One small part is wanted for two jobs on a palletizing arm, to keep the spares list short.

- Job one, four places: clamp the ball of a rod end onto its pin. The ball has a 20 mm bore and flat faces 24.5 mm across. The pin has an M8 thread in its end and stops 0.4 mm inside the ball's face. The eye round the ball lies 3.5 mm further back and must stay free to tilt.
- Job two, one place: hold a spur pinion on a motor shaft. Its bore is 22 mm, its end face is wider than 40 mm, and the shaft has an M8 thread and stops 1 mm inside.
- Neither the rods nor the straight teeth push along the axis; the part keeps things tight against vibration.
- Total: 1500 a year.

The pinion's 22 mm bore sets the smallest outside diameter. At 26 mm the washer overlaps the round bore by 2 mm in radius, less a 0.4 mm edge break, and it also covers the ball's whole 24.5 mm face. Both seats stand proud of their shafts, so a flat disc clamps them without a step.

The hole is 9 mm, the usual clearance for M8. The disc is 3 mm thick and has to bridge from the screw head to the rim of the bore. At an M8's full preload it would dish, so the screw is tightened moderately and secured with thread locker.

It is turned and parted from C45 bar, with both faces alike so that it can't go on the wrong way round. It goes on bare, because paint between the clamped faces would creep and let the short screw go slack. The four on the rods are painted once they are screwed down; the one on the pinion runs in the gears' grease and stays bare.

The model, in build123d:

```python
"""End washer."""

from build123d import *

ADD = Mode.ADD
CUT = Mode.SUBTRACT
CLEAR = {3: 3.4, 4: 4.5, 5: 5.5, 6: 6.6, 8: 9, 10: 11, 12: 13.5, 14: 15.5}
WASHER_D, WASHER_T = 26, 3


def outline(plane, points, radius=0):
    """A polygon on a plane, with round corners."""
    with BuildSketch(plane) as sketch:
        with BuildLine():
            Polyline(*points, close=True)
        make_face()
        if radius:
            fillet(sketch.vertices(), radius)
    return sketch.sketch


def half_section(points, plane=Plane.XY):
    """The half section of a round piece, from (diameter, height) points, for revolve about the plane's normal."""
    return outline(Plane(plane.origin, x_dir=plane.x_dir, z_dir=-plane.y_dir), [(d / 2, z) for d, z in points])


def turn(points, plane=Plane.XY, mode=ADD):
    revolve(half_section(points, plane), Axis(plane.origin, plane.z_dir), mode=mode)


def seats(holes, lift=0):
    """The place of a screw at each hole, lift above the face."""
    return [holes.face.location * Pos(x, y, lift) for x, y in holes.at]


def drill(*patterns):
    """Cuts holes. Threads are plain, at their major diameter."""
    cutters = []
    for holes in patterns:
        core, floor = holes.d - holes.pitch, -holes.depth - 3 * holes.pitch
        below = [(core, -holes.depth), (core, floor)] if holes.pitch else []
        tip = 0 if holes.flat else 0.3 * core
        mouth = [(holes.d + 2 * holes.edge + 0.4, 0.2), (holes.d, -holes.edge)] if holes.edge else [(holes.d, 0.2)]
        section = half_section([(0, 0.2), *mouth, (holes.d, -holes.depth), *below, (0, floor - tip)])
        cutter = Solid.revolve(section.face(), 360, Axis.Z)
        cutters += [cutter.moved(place) for place in seats(holes)]
    add(cutters, mode=CUT)


def sleeve_section(bore_d, outer_d, length, edge):
    """Outside and inside of a plain sleeve, each from z = 0 upward."""
    return ([(outer_d - 2 * edge, 0), (outer_d, edge), (outer_d, length - edge), (outer_d - 2 * edge, length)],
            [(bore_d + 2 * edge, 0), (bore_d, edge), (bore_d, length - edge), (bore_d + 2 * edge, length)])


def turned(section, *patterns):
    """A piece from its outside and its inside (none if it is solid), with its holes."""
    outside, inside = section
    with BuildPart() as piece:
        turn(outside + (inside[::-1] or [(0, outside[-1][1]), (0, outside[0][1])]))
        if patterns:
            drill(*patterns)
    return piece.part


WASHER_SECTION = sleeve_section(CLEAR[8], WASHER_D, WASHER_T, 0.4)

result = turned(WASHER_SECTION)
```
